Two drone batteries are strapped to this tray on the bench, and the loaded tray is then fixed on the aircraft's deck. Measure from the tray's centre.
- Packs: 118 x 210 mm, 5.4 kg each, centred at x = ±60, on 2 mm foam mats.
- Two straps, 25 mm wide and 1.5 mm thick, run round both packs and under the tray at y = ±55.
- The deck below has an opening of 256 x 150 mm; elsewhere it supports the tray.
- Fixing points in the deck: M3 at (±135, ±45) and (±62, ±116).
- Landing load: 5 g.
- Free room on the deck: 330 x 285 mm.
- Yearly need: 100.

At 5 g each pack presses with 5.4 x 9.81 x 5 = 265 N. The packs are 210 mm long and the deck's opening only 150, so 30 mm at each end of a pack rests over solid deck. The tray therefore needs little bending strength, and 2 mm G10 is enough. It is routed flat, with no tool to pay for.

At 288 x 250 mm it reaches 9 mm past the outermost screws. Four slots of 32 x 5 mm stand at x = ±121.5, just outside the packs, so the straps drop straight down and pull the packs onto the tray. The deck's opening leaves room for them underneath.

A window of 80 x 60 mm under each pack saves mass. Eight 3.4 mm holes take the M3 screws.

CAD program (CadQuery, mm):

```python
"""Battery tray."""

import cadquery as cq

CLEAR = {2: 2.4, 3: 3.4, 4: 4.5, 5: 5.5, 6: 6.6}


def four(x, y):
    return [(x, y), (-x, y), (-x, -y), (x, -y)]


POSTS = four(135, 45) + four(62, 116)
TRAY, THIN_PLATE = (288, 250), 2
PACK = (118, 210, 102)
PACK_X = 60
STRAP_Y, STRAP_W, STRAP_T = 55, 25, 1.5

windows = (
    cq.Workplane("XY")
    .pushPoints([(-PACK_X, 0), (PACK_X, 0)])
    .box(80, 60, THIN_PLATE, centered=(True, True, False))
    .edges("|Z")
    .fillet(10)
)

tray = (
    cq.Workplane("XY")
    .box(*TRAY, THIN_PLATE, centered=(True, True, False))
    .edges("|Z")
    .fillet(24)
    .faces(">Z")
    .workplane(origin=(0, 0, THIN_PLATE))
    .pushPoints(POSTS)
    .hole(CLEAR[3])
    .pushPoints(four(PACK_X + (PACK[0] + STRAP_T) / 2 + 1.75, STRAP_Y))
    .slot2D(STRAP_W + 7, 5, 90)
    .cutThruAll()
    .cut(windows)
)

result = tray
```
